This lid closes a mopping robot's water tank for good and hangs it under the tail. Millimetres from the robot's centre on the floor: x right, y forward, z up.

- Tank rim: z 18.1, front y -72, sides x ±117, tail radius 160; floor inside z 5.6.
- Rails: x ±118 to ±129.4, y -61 to -85, tops z 16.5. The tank slides in from the rear to stops at y -50.
- Notches in the walls beside the rails (x ±129.45): y -79 to -71.8, right through the walls, which are 2.1 thick.
- Ribs above: z 19.75.
- Pump nipples of soft silicone, 4.4 across, hang to z 19.2 when free and press on z 19.7: suction at (103, -93.5), delivery at (103, -82.5) into a channel in the tank. The channel is 3.4 wide between walls 1.4 thick, runs left to x -90, and is closed by the lid.
- Filler: 14 mm plug at (-90, -102); its tab, 0.8 thick, points right and ends 20 from the plug's axis.
- Full weight about 3 N. Released by hand, without tools.
- 300,000 a year.

The lid is moulded in ABS, which welds well to a tank of the same plastic. Its plate is 1.6 mm thick, from z 18.1 to 19.7, just under the ribs.

The weld is ultrasonic, and a flat underside on a flat rim would give it nowhere to start, so the joint couldn't be trusted to hold water. A pointed ridge, 0.5 mm high and 1 mm wide at its foot, therefore runs under the plate along the middle of the tank's rim and of the channel's walls; the ridge melts away in the weld.

A square front edge would catch the nipples, which hang 0.5 mm below the plate's top, as the tank slides in. So from x 98 to 108 a lip reaches 2 mm ahead of the rim, and its top slopes down by 0.8 mm, to 0.3 mm below the free nipples. A bevel cut into the plate itself would thin it right over the weld, where the welding horn must press.

Wings on both sides run forward to the stops. They are thickened to 3 mm, down to z 16.7, and ride on the rails.

Each wing ends in a spring clip, 2.8 mm thick and 50 mm long, that bends in the plate's plane, so the mould needs no slides. A barb 20.8 mm from its root snaps into the notch by 0.75 mm. That strains the root by 3 × 0.75 × 2.8 / (2 × 20.8²) = 0.7%, which ABS bears repeatedly. Pressing the tips inward, one with each hand, takes 1 to 1.5 N each. Pads, 6 mm deep, give the fingers a hold.

A tube under the suction hole reaches z 6.8, 1.2 mm above the tank's floor, so little water is left behind. Round the filler, a recess 0.7 mm deep takes all but 0.1 mm of the plug's tab, and leaves room for a fingernail.

The model, in CadQuery:

```python
"""Tank lid."""

import math
import cadquery as cq

DRAFT = 0.6


def polar(r, angle, centre=(0, 0)):
    return centre[0] + r * math.cos(math.radians(angle)), centre[1] + r * math.sin(math.radians(angle))


PUMP = (103, -88)
PUMP_PORTS = [(PUMP[0], PUMP[1] + k) for k in (-5.5, 5.5)]  # inlet and outlet
TANK_Y = -72
TANK_X = 117
TANK_R = (144, 160)
TANK_Z = (3.8, 18.1, 19.7)
WING_Y = -50
WING_Z = 16.7
CLIP_X = (126.2, 129)
CLIP_Y = (-58, -108)
CLIP_BARB = -78.8
CLIP_BITE = 0.8


def level(z):
    return cq.Workplane("XY", origin=(0, 0, z))


def link(plane, a, ra, b, rb):
    """Two circles and the straight flanks between them."""
    way = math.degrees(math.atan2(b[1] - a[1], b[0] - a[0]))
    flank = math.degrees(math.acos((ra - rb) / math.dist(a, b)))
    return (
        plane.moveTo(*polar(ra, way + flank, a))
        .threePointArc(polar(ra, way + 180, a), polar(ra, way - flank, a))
        .lineTo(*polar(rb, way - flank, b))
        .threePointArc(polar(rb, way, b), polar(rb, way + flank, b))
        .close()
    )


def tank(z, x, y, r):
    """The tank's outline: straight front and sides, round tail."""
    tail = -math.sqrt(r**2 - x**2)
    return level(z).moveTo(-x, tail).lineTo(-x, y).lineTo(x, y).lineTo(x, tail).threePointArc((0, -r), (-x, tail)).close()


FILLER, FILLER_D, PLUG_TAB = (-90, -102), 14, 16
RIDGE_FOOT, RIDGE_TIP, RIDGE_H = 0.5, 0.05, 0.5  # the weld's ridge: half its width at foot and tip, and its height
RIM_X, RIM_Y, RIM_R = TANK_X - 0.9, TANK_Y - 0.9, TANK_R[1] - 1.2  # the middle of the tank's rim: sides, front and tail
CHANNEL_END, CHANNEL_R = -88, 2.4  # where the channel's axis ends, and how far from it the middle of the walls lies
LIP_X, LIP, LIP_BEVEL = (98, 108), 2, 0.8  # leads the pump's nipples onto the plate


def rim(z, by):
    """The middle of the tank's rim, grown by so much."""
    return tank(z, RIM_X + by, RIM_Y + by, RIM_R + by).val()


def channel(z, by):
    """The middle of the channel's walls, grown by so much."""
    x, y = PUMP_PORTS[1]
    d = 2 * (CHANNEL_R + by)
    return cq.Workplane("XY", origin=((x + CHANNEL_END) / 2, y, z)).slot2D(x - CHANNEL_END + d, d).val()


(_, low, top), (inner, outer), (root, tip) = TANK_Z, CLIP_X, CLIP_Y
barb = outer + 0.4 + CLIP_BITE
clip = [
    (inner - 5, root),
    (inner, root),
    (inner, tip),
    (outer, tip),
    (outer, CLIP_BARB),
    (barb, CLIP_BARB),
    (barb, CLIP_BARB + 1),
    (outer, CLIP_BARB + 5.5),
    (outer, WING_Y - 5),
    (outer - 2.5, WING_Y),
]


def wing(x):
    return [(x, WING_Y), (x, tip + 8), (inner - 5, tip + 8), *clip]


def ridge(outline):
    """Melts away in the ultrasonic weld."""
    ridge_end = low - RIDGE_H
    outside = cq.Solid.makeLoft([outline(ridge_end, RIDGE_TIP), outline(low, RIDGE_FOOT)], True)
    inside = cq.Solid.makeLoft([outline(ridge_end, -RIDGE_TIP), outline(low, -RIDGE_FOOT)], True)
    return cq.Workplane(obj=outside).cut(cq.Workplane(obj=inside))


plate = tank(low, TANK_X, TANK_Y, TANK_R[1]).extrude(top - low)

side = level(low).polyline(wing(TANK_X - 6)).close().extrude(top - low)
side = side.union(level(WING_Z).polyline(wing(TANK_X + 0.3)).close().extrude(low - WING_Z))
# pinched with 1.5 N each, the clips let go
grip = (
    cq.Workplane("XY", origin=(outer - 0.5, tip, WING_Z - 3))
    .box(2.5, 9, top - WING_Z + 3, centered=False)
    .edges("|Z")
    .fillet(0.8)
)
side = side.union(grip)

# bevelled lip, ahead of the weld
lip = (
    cq.Workplane("YZ", origin=(LIP_X[0], 0, 0))
    .polyline([(TANK_Y, low), (TANK_Y + LIP, low), (TANK_Y + LIP, top - LIP_BEVEL), (TANK_Y, top)])
    .close()
    .extrude(LIP_X[1] - LIP_X[0])
)

# dip tube
tube_end = TANK_Z[0] + 3
tube = (
    cq.Workplane(cq.Plane(origin=(*PUMP_PORTS[0], low), xDir=(1, 0, 0), normal=(0, 0, -1)))
    .circle(5.8 / 2)
    .extrude(low - tube_end, taper=DRAFT)
)

ports = level(tube_end).pushPoints(PUMP_PORTS).circle(2.7 / 2).extrude(top - tube_end, taper=DRAFT)
filler = level(low).center(*FILLER).circle(FILLER_D / 2).extrude(top - low)
# room for the plug's tab and a fingernail
recess = link(level(top - 0.7), FILLER, FILLER_D / 2 + 2.3, polar(PLUG_TAB + 7, 0, FILLER), 5.5).extrude(0.7)

result = (
    plate.union(side)
    .union(side.mirror("YZ"))
    .union(ridge(rim))
    .union(ridge(channel))
    .union(lip)
    .union(tube)
    .cut(ports)
    .cut(filler)
    .cut(recess)
)
```
